Two equal servo motors in a robot's forearm move its wrist. Each carries this gear on its shaft.

Requirements:
1. It drives a gear of 36 teeth, module 1, 20° pressure angle, on a shaft 30 mm away. That gear is 10 mm wide and lies from 12 to 22 mm ahead of the motor's face.
2. The motor shaft is 10 mm thick. Its shoulder stands 10 mm ahead of the motor's face, its end 22 mm. The key is 3 mm wide and 8 mm long and stands 1.2 mm proud.
3. A screw in the shaft's end, with a 15 mm washer, must hold the gear against the shoulder.
4. The pocket round it is 29 mm across.
5. Torque is 1.3 N m lasting and 3.9 N m at peak, reversing, at up to 4,900 rpm in grease.
6. 3,000 are needed a year.

With 30 mm between the shafts and 36 teeth on the mate, this gear has 24 teeth and is 26 mm over the tips, 1.5 mm clear of its pocket.

Its length follows from the clamping. At 12.5 mm it stands 0.5 mm past the shaft's end, so the washer presses on the gear and not on the shaft. It also overlaps the mating gear on both sides, and small errors along the shaft don't matter.

Peak tooth force is 3.9 / 0.012 = 325 N. Over the mate's 10 mm that bends the teeth with about 325 / (10 × 0.34) = 96 MPa. The keyway leaves over 4 mm of metal under the teeth.

Fast reversing calls for hard flanks: 16MnCr5, hobbed and case-hardened, with the bore ground last. The keyway is broached through, and the teeth are 0.08 mm thin for backlash.

The part in CadQuery (millimetres):

```python
"""Wrist motor gear. z = 0 is at the shaft's shoulder, 10 mm ahead of the motor's face, and z points away from the motor."""

import math
import cadquery as cq


def polar(r, degrees):
    return r * math.cos(math.radians(degrees)), r * math.sin(math.radians(degrees))


WRIST_TEETH = (24, 36)  # the wrist's spur gears have module 1
BACKLASH = 0.08  # by which each gear's teeth are thinned

module, teeth, bore, key, width = 1, WRIST_TEETH[0], 10, 3, 12.5


def keyway_reach(bore, key):
    return bore / 2 + 0.4 * key + 0.2


def teeth_sketch(module, teeth):
    """Involute teeth of 20 degrees, one of them on +x."""
    pitch, angle = module * teeth / 2, math.radians(20)
    base, root, tip = pitch * math.cos(angle), pitch - 1.25 * module, pitch + module + 0.05

    def half(r):
        at = math.acos(min(1, base / r))
        return math.degrees((math.pi * module / 2 - BACKLASH) / 2 / pitch + math.tan(angle) - angle - math.tan(at) + at)

    low = max(base, root)
    middle = (low + tip) / 2
    outline = cq.Workplane("XY").moveTo(*polar(root, -half(low)))
    for k in range(teeth):
        mid, after = 360 * k / teeth, 360 * (k + 1) / teeth
        outline = (
            outline.lineTo(*polar(low, mid - half(low)))
            .threePointArc(polar(middle, mid - half(middle)), polar(tip, mid - half(tip)))
            .lineTo(*polar(tip, mid + half(tip)))
            .threePointArc(polar(middle, mid + half(middle)), polar(low, mid + half(low)))
            .lineTo(*polar(root, mid + half(low)))
        )
        if k < teeth - 1:
            outline = outline.lineTo(*polar(root, after - half(low)))
    return outline.close()


blank = (
    cq.Workplane("XY")
    .circle(module * (teeth + 2) / 2)
    .circle(bore / 2)
    .extrude(width)
    .edges("%CIRCLE")
    .chamfer(0.5)
)
keyway = cq.Workplane("XY").box(keyway_reach(bore, key), key, width, centered=(False, True, False))

result = blank.intersect(teeth_sketch(module, teeth).extrude(width)).cut(keyway)
```
